- The lower pair of wings of a 14 g flapping bird: one surface from tip to tip that twists under air load and pushes air backwards.
- Datum: wing hub centre; x aft, y sideways, z up, in mm.
- It hangs on two rods, 0.8 across, level at z 0: the left one at x −1.5, the right one at x +1.5, each reaching 135.5 out. It passes under them and can be held to them from 13.5 to 134.5 out.
- The rods' holders reach 11.5 out, are 2.4 thick and swing 18° up to 18 times a second. Keep clear of them.
- Behind them the hub's fixed post, 3 across, stands in the wing plane on the centre line. The head of its pin ends at x 9.75. Keep clear of it too.
- Two pegs, 1.1 across, stand on the centre line at x 14.2 and 77.
- A tail fin cuts through the wing plane from about x 90 aft.
- The shop can cut no sheet thinner than 0.05. Every tenth of a gram counts.
- 100,000 a year.

The surface must be light, tough at its holes and free to twist, so it is plain polyester film without ribs. I take the thinnest that the shop cuts, 0.05 mm. About 16,800 mm² × 0.05 mm × 1.38 g/cm³ makes 1.2 g.

It lies flat, so one stroke of a die gives the outline and both peg holes. Each leading edge follows the middle of its own rod, so the left one lies 3 mm ahead of the right. The tips end 135 mm out, just inside the rod ends. The trailing edge curves from there to x 88 at the root, short of the fin. That puts most of the area near the root, where the rods bend least.

Round the hub the film is cut back. The notch starts 12.5 mm out, 1 mm beyond the holders, and curves in to x 10.2, 0.45 mm behind the head of the hub's pin. The peg holes are 1.2 mm, loose enough to lay the film on by hand.

The model, in FreeCAD:

```python
"""Lower film."""

import FreeCAD as App
import Part
from FreeCAD import Vector

SPAR_D = 0.8
SPAR_X = 1.5
FILM_T = 0.05
WING_EDGE = [(135, 8.5), (131, 21), (118, 36), (98.5, 50.5), (78, 62.5), (55, 73.5), (28, 83), (1.5, 88)]  # trailing edge: span, chord
HUB_NOTCH = [(12.5, 3), (10, 8), (5, 10.2)]  # the film is cut back round the hub and the rods' holders: span, chord
PEG_X = (14.2, 77)
PEG_HOLE = 1.2
PEG_SHOULDER = -SPAR_D / 2 - FILM_T


def wing_outline(side, spar_x):
    """One wing in the flat, x along the chord: its leading edge lies on the middle of its spar."""
    at = lambda span, chord: Vector(chord, side * span, PEG_SHOULDER)
    edge, notch = [at(*p) for p in WING_EDGE], [at(*p) for p in HUB_NOTCH]
    trailing = Part.BSplineCurve()
    trailing.interpolate(Points=edge)
    root = Part.makePolygon([edge[-1], at(0, WING_EDGE[-1][1]), at(0, HUB_NOTCH[-1][1]), notch[-1]])
    cutback = Part.BSplineCurve()
    cutback.interpolate(Points=notch, InitialTangent=Vector(1, 0, 0), FinalTangent=Vector(0, -side, 0))
    leading = Part.makePolygon([notch[0], at(HUB_NOTCH[0][0], spar_x), at(WING_EDGE[0][0], spar_x), edge[0]])
    return Part.Face(Part.Wire([trailing.toShape(), *root.Edges, cutback.toShape(), *leading.Edges]))


wings = [wing_outline(side, side * SPAR_X).extrude(Vector(0, 0, FILM_T)) for side in (-1, 1)]
film = wings[0].fuse(wings[1]).removeSplitter()
for x in PEG_X:
    film = film.cut(Part.makeCylinder(PEG_HOLE / 2, 1, Vector(x, 0, -1)))

result = film
Part.show(result)
```
